- One of two arms that straddle a 56 mm track frame and carry a rocker with four rollers. 48 a year.
- Datum: frame pivot at (0, 0) on the arm's inner face; rocker pivot at (182, 0).
- At rest the line of the pivots falls toward the rocker, 54° from level on a front bogie and 33° on a rear one. Bumps lift it by up to 12°.
- At each pivot a 28 mm pin reaches 6 mm past the inner face; its end is tapped M20. A 2 mm O-ring round it must wipe the bush flange beside the arm.
- A saddle between the arms has a tenon on each side, 37.9 × 11.9 × 7.6 mm with round ends, at (69, -31), lying along x. A buffer loads the saddle with up to 13 kN, at x = 56.
- The rocker carries a 12 mm cross pin. It comes from the -y side and must be stopped with its centre at (216.1, -20.9).
- Bosses on the rocker, of 16 mm radius and 74 mm from its pivot, reach 11 mm past the inner face. Turning the other way, the rocker stops when one of them meets the arm's lower edge. On a rear bogie that boss has a crest, of 12 mm radius and 69 mm from the pivot, which meets the edge first.
- Rollers of 52 mm radius turn 15.5 mm outboard of the inner face, their centres 76 mm from the rocker pivot.
- Mud, stones, shock.

From the arm's inner face to the rollers there is only 15.5 mm, so the arm is a 14 mm plate, and in that thickness I want steel. S355 is milled on both faces.

A straight arm would miss the saddle's tenon, which lies 31 mm off the line of the pivots. A 36 mm wide band, bowed by 30 mm, runs right past it, and an 8 mm deep slot takes the tenon. The ground pushes straight up, and at full buffer load a front arm still slopes by 54 - 12 = 42°. So each arm's rocker end pushes with 13 × 56 / (182 × cos 42°) / 2 = 2.7 kN. The slot lies 105 mm to the side of that push, which makes 280 N m, or about 100 MPa, under a third of S355's yield.

Each eye has a 28 mm seat, 6 mm deep, so the pin rather than the M20 screw takes the shear. A 33 mm recess holds the O-ring. Bosses thicken the eyes to 18 mm outside, where the rollers don't reach.

A short tail beyond the rocker eye has a hollow of 6.5 mm radius that catches the cross pin. A shallow panel is sunk into the outer face.

CAD program (build123d, mm):

```python
"""Bogie arm left."""

import math
from functools import cache
from build123d import *

SIDES = (-1, 1)
CLEAR = {3: 3.4, 4: 4.5, 5: 5.5, 6: 6.6, 8: 9, 10: 11, 12: 13.5, 20: 21, 30: 33}
LOW = (Align.CENTER, Align.CENTER, Align.MIN)
HIGH = (Align.CENTER, Align.CENTER, Align.MAX)
ENDS = (Location(), Rot(180, 0, 0))
ARM_L = 182
ARM_BOW = 30
ARM_W = 36
ARM_EYE_R = 20
ARM_T = 14
ARM_BOSS = (33, 4)
ARM_BOW_R = ((ARM_L / 2) ** 2 + ARM_BOW**2) / (2 * ARM_BOW)
ARM_ANGLES = (54, 33)
ROCKER_SWING = 15
PIN_D = 28
PIN_SEAT = 6
PIVOT_SEAL_SEAT = (33, 1.4)
STOP_PIN, STOP_R, STOP_SKEW = (12, 80), 40, (ARM_ANGLES[0] - ARM_ANGLES[1]) / 2  # the skew sets the pin off the rocker's middle, so that one rocker, turned over, serves both front and rear bogies
TENON_AT = (69, -31)
TENON = (38, 12, 8)


def polar(radius, degrees, about=(0, 0)):
    return about[0] + radius * math.cos(math.radians(degrees)), about[1] + radius * math.sin(math.radians(degrees))


def leaving(wheel, following):
    """The angle of the outward normal on the tangent from one circle (centre, radius) to the next, going round anticlockwise."""
    (p, r), (q, s) = wheel, following
    return math.degrees(math.atan2(q[1] - p[1], q[0] - p[0]) % math.tau - math.acos((r - s) / math.dist(p, q)))


def belt_round(wheels):
    """The face inside a belt that runs anticlockwise round circles (centre, radius); one with a negative radius presses in from outside."""
    angles = [leaving(a, b) for a, b in zip(wheels, [*wheels[1:], wheels[0]])]
    with BuildSketch(mode=Mode.PRIVATE) as face:
        with BuildLine():
            for i, (centre, radius) in enumerate(wheels):
                start, end = polar(radius, angles[i - 1], centre), polar(radius, angles[i], centre)
                Line(polar(wheels[i - 1][1], angles[i - 1], wheels[i - 1][0]), start)
                TangentArc(start, end, tangent=polar(1, angles[i - 1] + 90))
        make_face()
    return face.sketch


def blend(sketch, places, radius):
    """Rounds the corners of the sketch that lie nearest to places."""
    fillet([sketch.vertices().sort_by_distance(p)[0] for p in places], radius)


def blind(diameter, depth):
    Cylinder(diameter / 2, depth, align=HIGH, mode=Mode.SUBTRACT)


def rim_of(part, z):
    """The outer edges of the largest flat face at that height."""
    return part.faces().filter_by(Plane.XY).filter_by(lambda f: abs(f.center().Z - z) < 1e-4).sort_by(SortBy.AREA)[-1].outer_wire().edges()


def rounds_of(part, diameter, *heights):
    """The circular edges of that diameter at those heights."""
    return part.edges().filter_by(GeomType.CIRCLE).filter_by(lambda e: abs(2 * e.radius - diameter) < 1e-4 and any(abs(e.arc_center.Z - z) < 1e-4 for z in heights))


def arm_band(width, start=0.0, end=1.0):
    """A band along the arm's bow, between two fractions of its length."""
    centre, half = (ARM_L / 2, ARM_BOW_R - ARM_BOW), math.degrees(math.asin(ARM_L / 2 / ARM_BOW_R))
    with BuildSketch() as band:
        with BuildLine():
            inner, outer = [CenterArc(centre, ARM_BOW_R + s * width / 2, -90 - half + 2 * half * start, 2 * half * (end - start)) for s in SIDES]
            Line(inner @ 0, outer @ 0)
            Line(inner @ 1, outer @ 1)
        make_face()
    return band.sketch


@cache
def make_bogie_arm_left():
    eyes = [(0, 0), (ARM_L, 0)]
    tail = belt_round([((0, 0), ARM_EYE_R), ((STOP_R, -0.5), -STOP_PIN[0] / 2 - 0.5), ((STOP_R + 6.5, 9.5), 4)])  # takes the rocker's stop pin, behind the rollers
    with BuildPart() as arm:
        with BuildSketch() as side:
            add(arm_band(ARM_W))
            with Locations(*eyes):
                Circle(ARM_EYE_R)
            fillet(side.vertices().filter_by(lambda v: any(abs(math.dist((v.X, v.Y), e) - ARM_EYE_R) < 1e-3 for e in eyes) and abs(v.Y) > 1e-3), 30)
            add(Pos(ARM_L, 0) * Rot(0, 0, ARM_ANGLES[0] - 90 - STOP_SKEW + ROCKER_SWING) * tail)
            blend(side, [polar(ARM_EYE_R, -72, eyes[1])], 6.5)
        extrude(amount=ARM_T)
        chamfer(rim_of(arm, ARM_T), 1.5)
        with BuildSketch(Plane.XY.offset(ARM_T)) as panel:
            add(arm_band(20, 0.14, 0.82))
            fillet(panel.vertices(), 4.5)
        extrude(amount=-1.5, mode=Mode.SUBTRACT)
        with Locations(*[(*e, ARM_T) for e in eyes]):
            Cylinder(ARM_BOSS[0] / 2, ARM_BOSS[1], align=LOW)
        chamfer(rounds_of(arm, ARM_BOSS[0], ARM_T + ARM_BOSS[1]), 1.5)
        with Locations(*[Pos(*e) * ENDS[1] for e in eyes]):
            CounterBoreHole(CLEAR[20] / 2, PIN_D / 2, PIN_SEAT)
            blind(*PIVOT_SEAL_SEAT)
        with BuildSketch(Plane((*TENON_AT, 0))):  # for the saddle
            SlotOverall(*TENON[:2])
        extrude(amount=TENON[2], mode=Mode.SUBTRACT)
    return arm.part


result = make_bogie_arm_left()
```
